Pushed over a cleaning pen's nozzle, this cap keeps dust off and also guides a loose MPO plug to the tip; x runs rearwards along the axis y 0, z 0. The acetal nozzle enters from the rear, 9.54 mm wide in z by 4.94, with a 3 mm key to 5.64 on the -y side, its tip at x 11.5, a neck 8.44 wide behind x 19.5 and a shoulder at x 23; the plug enters from the front with its key on +y and needs a bore of 9.6 to 9.7 by 5.0 to 5.1, 5.7 to 5.9 over a keyway 3.4 to 3.6 wide, and a 12.5 x 7.8 mouth for its sleeve. A lid with 1.5 mm hinge holes at x 0, y -4.8 closes the front and catches on the +y side at x 7.5; the cap must pull off by hand but stay on in a tool bag, and 50,000 a year are needed.

Two things enter from opposite ends, so the bore is made by two side cores that meet inside, at the tips of the hooks. At 9.65 x 5.05 mm it lies in the centre of its tolerance, and since that is only 0.1 mm wide, the bore has no draft. Each end has its own 3.5 mm keyway, on opposite sides. The sleeve's mouth narrows through a 45 degree funnel, which leads the plug in.

PP flexes well enough for the snap. Two hooks, 4.2 mm wide and 1.3 thick, start at x 13 and rest in the nozzle's neck. They lift 0.45 mm over the nozzle's full width, 7 mm from their roots: 1.5 × 1.3 × 0.45/7² = 1.8% strain. Both sides of each hook are sloped, so a pull releases the cap; I estimate 6 to 9 N, to be tested.

Two 1.4 mm pins at the front corner carry the lid, and a groove 0.85 mm deep takes its catch.

CAD program (FreeCAD, mm):

```python
"""Guide cap."""

import FreeCAD as App
import Part
from FreeCAD import Vector
from math import cos, radians, sin, tan

DRAFT, FINE = 1, 0.6  # degrees of draft: pockets; outside, mouth and the room round the hooks
PLAY = 0.2
FIT = 0.1
SNUG = 0.05
PLUG_NECK = 8.44
PLUG_CATCH = 8
TIP_X = 11.5
SHOULDER_X = 23
NECK_X = TIP_X + PLUG_CATCH
TIP_LEAD = 0.6
PORT_W, PORT_T, PORT_KEY, KEYWAY_W, SLEEVE_W, SLEEVE_T, FUNNEL_X = 9.65, 5.05, 5.8, 3.5, 12.5, 7.8, (4.6, 6)
LID_T, CAP_Y, CAP_Z = 1.3, 4.8, 8
CAP_X = LID_T + SNUG
HOOK_ROOT, HOOK_W, HOOK_T, HOOK_L, HOOK_ROOM = 13, 4.2, 1.3, 2.8, 0.8
POCKET_X, POCKET_L, POCKET_W, POCKET_Z, POCKET_DEPTH = 11, 6.8, 2, 2.8, 0.8
HINGE, HINGE_D, KNUCKLE_R, EAR_R = (0, -CAP_Y), 1.4, 0.9, 1.5  # a film hinge can't be moulded shut, so pins take its place
STEP_X = 4
STEP_Z = 7.1
LIP_SLIT = 0.7
CATCH_X = 7.5
CATCH_L = 1.8
CATCH_H = 0.8


def polar(r, angle, about=(0, 0)):
    return about[0] + r * cos(radians(angle)), about[1] + r * sin(radians(angle))


def span(x0, x1, y0, y1, half):
    """A block given by its limits in x and y, and its half width in z."""
    return Part.makeBox(x1 - x0, y1 - y0, 2 * half, Vector(x0, y0, -half))


def symmetric(*side):
    """The corners of an outline, given those of its upper half in rising x."""
    return [(x, -y) for x, y in side] + list(side[::-1])


def closed(corners):
    """A closed polygon through the corners."""
    return Part.makePolygon(corners + corners[:1])


def outline_xz(points, y):
    """A closed outline at height y, given its corners in x and z."""
    return closed([Vector(x, y, z) for x, z in points])


def cap_outline(inset):
    return symmetric(
        (CAP_X + inset, STEP_Z - inset),
        (STEP_X + inset, STEP_Z - inset),
        (STEP_X + inset, CAP_Z - inset),
        (SHOULDER_X - inset, CAP_Z - inset),
    )


def rounded_mouth(x, grow):
    """The outline of the adapter's mouth at x, wider by grow on each side."""
    y, z = SLEEVE_T / 2 - 1.5, SLEEVE_W / 2 - 1.5
    centres = [(y, z), (-y, z), (-y, -z), (y, -z)]
    arcs = [
        [Vector(x, *polar(1.5 + grow, 90 * i + a, centre)) for a in (0, 45, 90)]
        for i, centre in enumerate(centres)
    ]
    edges = []
    for i, arc in enumerate(arcs):
        edges.append(Part.Arc(*arc).toShape())
        edges.append(Part.LineSegment(arc[2], arcs[(i + 1) % 4][0]).toShape())
    return Part.Wire(edges)


def sleeve(length, grow):
    """The adapter's mouth from the funnel's edge, wider by grow on each side at its far end."""
    near = rounded_mouth(FUNNEL_X[0], 0)
    far = rounded_mouth(FUNNEL_X[0] + length, grow)
    return Part.makeLoft([near, far], True)


front, rear = NECK_X - 40, NECK_X + 40
key = PORT_KEY - PORT_T / 2
inner, rest = PORT_W / 2, PLUG_NECK / 2 + FIT

cap = Part.makeLoft([
    outline_xz(cap_outline(0), -CAP_Y),
    outline_xz(cap_outline(2 * CAP_Y * tan(radians(FINE))), CAP_Y),
], True, True)
cap = cap.makeFillet(0.5, [
    e for e in cap.Edges
    if abs(e.tangentAt(e.FirstParameter).x) > 0.999 and abs(e.CenterOfMass.z) > STEP_Z + 0.5
])

# groove for the lid's catch
cap = cap.cut(span(CATCH_X - SNUG, CATCH_X + CATCH_L, CAP_Y - CATCH_H - SNUG, CAP_Y, CAP_Z))

# knuckle and pins
knuckle = Part.makeCylinder(KNUCKLE_R, 2 * STEP_Z, Vector(*HINGE, -STEP_Z))
knuckle = knuckle.fuse(span(HINGE[0], CAP_X + FIT, -CAP_Y, KNUCKLE_R - CAP_Y, STEP_Z))
pins = Part.makeCylinder(HINGE_D / 2, 2 * (CAP_Z - FIT), Vector(*HINGE, -(CAP_Z - FIT)))
pins = pins.makeChamfer(0.25, [e for e in pins.Edges if isinstance(e.Curve, Part.Circle)])
cap = cap.fuse(knuckle).fuse(pins)

collar_t = LIP_SLIT - 2 * SNUG
for z in (-STEP_Z, STEP_Z - collar_t):  # collars that the lid's ridges ride on
    collar = Part.makeCylinder(EAR_R, collar_t, Vector(*HINGE, z), Vector(0, 0, 1), 90)
    collar.rotate(Vector(*HINGE, 0), Vector(0, 0, 1), -90)
    cap = cap.fuse(collar)

# from the front: the adapter's mouth, funnel, bore and keyway
cap = cap.cut(span(front, rear, -PORT_T / 2, PORT_T / 2, PORT_W / 2))
cap = cap.cut(span(front, TIP_X + 0.3, 0, key, KEYWAY_W / 2))
cap = cap.cut(sleeve(front - FUNNEL_X[0], (FUNNEL_X[0] - front) * tan(radians(FINE))))
cap = cap.cut(sleeve(FUNNEL_X[1] - FUNNEL_X[0], FUNNEL_X[0] - FUNNEL_X[1]))
key_lead = Part.Face(outline_xz(  # lead-in of the keyway
    symmetric((FUNNEL_X[0], KEYWAY_W / 2 + 1), (FUNNEL_X[1] + 1, KEYWAY_W / 2)), 0
)).extrude(Vector(0, key, 0))
cap = cap.cut(key_lead)

# from the rear: the nozzle's keyway and lead-in, and the room round the hooks
cap = cap.cut(span(TIP_X - 0.3, rear, -key, 0, KEYWAY_W / 2))
room_y = HOOK_W + 2 * HOOK_ROOM
room_z = HOOK_T + HOOK_ROOM + PLAY
flare = 2 * (rear - HOOK_ROOT) * tan(radians(FINE))
for s in (-1, 1):
    middle = s * (PORT_W / 2 - PLAY + room_z / 2)
    ends = []
    for x, grow in ((HOOK_ROOT, 0), (rear, flare)):
        y, z = (room_y + grow) / 2, (room_z + grow) / 2
        ends.append(closed([
            Vector(x, -y, middle - z),
            Vector(x, y, middle - z),
            Vector(x, y, middle + z),
            Vector(x, -y, middle + z),
        ]))
    cap = cap.cut(Part.makeLoft(ends, True, True))
nozzle_lead = Part.Face(closed([
    Vector(x, y, -PORT_W / 2)
    for x, y in symmetric(
        (SHOULDER_X - 2 * TIP_LEAD, PORT_T / 2 - FIT),
        (SHOULDER_X, PORT_T / 2 + 0.4),
        (rear, PORT_T / 2 + 0.4),
    )
])).extrude(Vector(0, 0, PORT_W))
cap = cap.cut(nozzle_lead)

# hooks that rest in the nozzle's neck
hook = Part.Face(outline_xz([
    (HOOK_ROOT - 0.5, inner),
    (NECK_X, inner),
    (NECK_X + inner - rest, rest),
    (NECK_X + HOOK_L / 2, rest),
    (NECK_X + HOOK_L, inner + PLAY),
    (NECK_X + HOOK_L, inner + HOOK_T - FIT),
    (HOOK_ROOT - 0.5, inner + HOOK_T),
], -HOOK_W / 2)).extrude(Vector(0, HOOK_W, 0))
cap = cap.fuse(hook).fuse(hook.mirror(Vector(0, 0, 0), Vector(0, 0, 1)))

# pockets beside the keyway
inset = POCKET_DEPTH * tan(radians(DRAFT))
for s in (-1, 1):
    x0, x1 = POCKET_X, POCKET_X + POCKET_L
    z0, z1 = s * POCKET_Z - POCKET_W / 2, s * POCKET_Z + POCKET_W / 2
    pocket = Part.makeWedge(
        x0, -CAP_Y, z0, z0 + inset, x0 + inset,
        x1, POCKET_DEPTH - CAP_Y, z1, z1 - inset, x1 - inset,
    )
    cap = cap.cut(pocket)

result = cap.removeSplitter()
Part.show(result)
```
